Twin-wheel caster for a heavy cart: I need the leg that stands between the two wheels. Measure from the axle's axis, with "ahead" towards the swivel.

The swivel axis is 90 mm ahead. The swivel plate's underside is 185 mm above, and reaches from 225 ahead to 65 behind. The fixed axle is 45 mm in diameter and crosses the leg. The wheels are 250 mm across, with 32 mm between their hubs. A 12 mm rib comes down 45 mm from the plate on each side, about 30 mm ahead of the axle.

The caster carries 34 kN, on a bad floor all of it on one wheel, whose middle is 69 mm from the leg's. While it is being swung round, up to 6.7 kN can push sideways at the floor. It must be held on the mill for its axle bore. We make 40 a year.

Between hubs 32 mm apart, a 25 mm plate leaves 3.5 mm a side. It is laser-cut from S355.

The vertical load is easy, because it acts in the plate's plane: 34 kN x 60 mm, from the axle to the middle of the top edge, is 2 kN m on a length of 220 mm. Sideways is the harder case. Just above the bore, 34 kN x 69 mm plus 6.7 kN x 148 mm gives 3.3 kN m, and the section there, about 122 x 25 mm, has 12.7 cm³. That makes 260 N/mm², which S355 stands.

The outline follows the load. It is rounded at 50 mm radius under the axle, straight up behind, and slopes forward to 170 mm ahead at the top, so that it passes under the swivel. Two 6.6 mm holes hold it on the mill, where the 45 mm bore is finished after welding, square to the swivel. These two are drilled, because they are too small for the laser in 25 mm plate. The model shows the finished bore; the laser cuts it at 42 mm, to leave metal for the mill.

The model, in FreeCAD:

```python
"""Caster leg, lying flat: the axle's axis is z, up is y and ahead is -x."""

import FreeCAD as App
import Part
from FreeCAD import Vector
from math import cos, radians, sin

TABLE_Z = 310
CASTER_D = 250
TRAIL = 90
LEG_T = 25
LEG_FROM = -80
LEG_TO = 140
LEG_R = 50
AXLE_D = 45
CLEAR = {3: 3.4, 4: 4.5, 5: 5.5, 6: 6.6, 8: 9, 10: 11, 12: 13.5, 16: 17.5, 20: 22}


def polar(r, angle):
    return Vector(r * cos(radians(angle)), r * sin(radians(angle)), 0)


LEG_FIXTURE = [(-90, 90), (0, 90)]


def holes(shape, points, d):
    return shape.cut([Part.makeCylinder(d / 2, LEG_T, Vector(x, y, 0)) for x, y in points])


top, front, back = TABLE_Z - CASTER_D / 2, polar(LEG_R, 211), polar(LEG_R, 0)
outline = Part.makePolygon(
    [back, Vector(LEG_TO - TRAIL, top, 0), Vector(LEG_FROM - TRAIL, top, 0), front]
)
arc = Part.Arc(front, Vector(0, -LEG_R, 0), back).toShape()
leg = Part.Face(Part.Wire(outline.Edges + [arc])).extrude(Vector(0, 0, LEG_T))
leg = holes(leg, [(0, 0)], AXLE_D)
leg = holes(leg, LEG_FIXTURE, CLEAR[6])  # hold it on the mill

result = leg
Part.show(result)
```
